Close the front of a small electric push rod, and hold the rod's bush and seal in line with its guide. Measured from the rod's axis, the housing face behind is 26.3 × 11 mm with the axis 10 from its left edge and at mid-height; it has an 8.5 square way with R2 corners on the axis. M1.2 screws with heads 1.9 across and 0.8 high go in at (-8.6, ±4.1), (14.9, ±4.1) and (5.7, -4.1). The rod is 6.47 across, its sealing ring 6.5 × 0.6, and the bush 7.41 across with 5.1 mm of body and an 8.3 flange at the rear; it is bonded in, as a press would close its thin wall on the rod. Board parts stand 0.9 mm out of the housing within a 7.5 circle at (11.4, 0). If the drive fails, the rod's collar can push the bush forward with 150 N. Splash and dust reach the front, and flange sealant closes the seam between plate and housing; 1,000 a year.

The plate has to align the bush with the square way, so it carries its own pilot: an 8.42 square boss, 3.5 long, with 0.08 of play. Boss, bush seat and outline are milled from the rear in one holding, which keeps them true to each other. 6061-T6 is light, and milling needs no mould at this volume.

The 7.45 seat stops 0.6 short of the front. That lip, with a 6.65 hole for the rod, shuts in the seal, and the bush closes the 0.8 gland from behind. The boss wall is 0.485 at the middle of its flats, and less only at the broken edges of its end.

The plate is 3 thick: 1.3 deep counterbores sink the heads by 0.5 and leave 1.7 under them. With 150 N on the bush, the upper left screw takes most, about 50 N. An 8 mm pocket, 1.5 deep, clears the board's parts. The two left counterbores open to the top and bottom faces.

CAD program (FreeCAD, mm):

```python
"""Front plate."""

import FreeCAD as App
import Part
from FreeCAD import Vector

WIDTH = 26.3
THICK = 11
CORNER_R = 1
FRONT_L = 3
ROD_X = 10
MIDDLE_U = WIDTH / 2 - ROD_X  # u runs right from the rod's axis, and v up
EDGE_BREAK = 0.1
CLEAR_D = 1.3
SINK_D, FRONT_SINK, NOTCH_W = 2.2, 1.3, 1.5
SCREW_EDGE = 1.4
SCREW_V = THICK / 2 - SCREW_EDGE
LEFT_SCREWS = [(SCREW_EDGE - ROD_X, side * SCREW_V) for side in (1, -1)]
RIGHT_SCREWS = [(WIDTH - SCREW_EDGE - ROD_X, side * SCREW_V) for side in (1, -1)]
CORNER_SCREWS = LEFT_SCREWS + RIGHT_SCREWS
WEB_U = 5.7  # in the web between rod and motor
FRONT_SCREWS = CORNER_SCREWS + [(WEB_U, -SCREW_V)]
GUIDE = 8.5
GUIDE_R = 2
GUIDE_PLAY = 0.08
BOSS_END, BOSS_PLAY = 6.5, GUIDE_PLAY
LIP_L = 0.6
LIP_D = 6.65
BUSH_D = 7.45
MODULE = 0.3
GEAR_TEETH = 17
IDLER_TEETH = 21
IDLER_U = MODULE * (GEAR_TEETH + IDLER_TEETH) / 2
MOTOR_U = 2 * IDLER_U
SENSOR_POCKET_D = 8
SENSOR_POCKET = 1.5

UP, DOWN = Vector(0, 0, 1), Vector(0, 0, -1)


def rounded_block(width, thick, radius, length, middle, top=0):
    """A block below z = top, its upright edges rounded."""
    corner = Vector(middle - width / 2, -thick / 2, top - length)
    block = Part.makeBox(width, thick, length, corner)
    upright = [e for e in block.Edges if abs(e.CenterOfMass.z - (top - length / 2)) < 0.001]
    return block.makeFillet(radius, upright)


def section_block(length):
    """A length of the body's section, its edges broken."""
    block = rounded_block(WIDTH, THICK, CORNER_R, length, MIDDLE_U)
    rims = [e for e in block.Edges if abs(e.CenterOfMass.z + length / 2) > 0.001]
    return block.makeChamfer(EDGE_BREAK, rims)


def hole(diameter, depth, mouth, direction, lead_in=0):
    """What a flat-bottomed tool takes out from its mouth inwards."""
    r = diameter / 2
    tool = Part.makeCylinder(r, depth, mouth, direction)
    if lead_in:
        tool = tool.fuse(Part.makeCone(r + lead_in, r, lead_in, mouth, direction))
    return tool


def notches(places, depth, width=NOTCH_W):
    """Slots that open screw recesses or holes to the top or the bottom face."""
    slots = []
    for u, v in places:
        middle_v = v + SCREW_EDGE * v / SCREW_V
        corner = Vector(u - width / 2, middle_v - SCREW_EDGE, -depth)
        slots.append(Part.makeBox(width, 2 * SCREW_EDGE, depth, corner))
    return slots


plate = section_block(FRONT_L)

# pilot that enters the square guide
pilot = rounded_block(GUIDE - BOSS_PLAY, GUIDE - BOSS_PLAY, GUIDE_R, BOSS_END - FRONT_L, 0, -FRONT_L)
end_edges = [e for e in pilot.Edges if abs(e.CenterOfMass.z + BOSS_END) < 0.001]
pilot = pilot.makeChamfer(2 * EDGE_BREAK, end_edges)
plate = plate.fuse(pilot).removeSplitter()

plate = plate.cut(hole(BUSH_D, BOSS_END - LIP_L, Vector(0, 0, -BOSS_END), UP, EDGE_BREAK))
plate = plate.cut(hole(LIP_D, FRONT_L, Vector(0, 0, 0), DOWN, EDGE_BREAK))
plate = plate.cut(hole(SENSOR_POCKET_D, SENSOR_POCKET, Vector(MOTOR_U, 0, -FRONT_L), UP))  # clears the sensor board
for u, v in FRONT_SCREWS:
    plate = plate.cut(hole(CLEAR_D, FRONT_L, Vector(u, v, 0), DOWN))
    plate = plate.cut(hole(SINK_D, FRONT_SINK, Vector(u, v, 0), DOWN))
for slot in notches(LEFT_SCREWS, FRONT_SINK):
    plate = plate.cut(slot)

result = plate.removeSplitter()
Part.show(result)
```
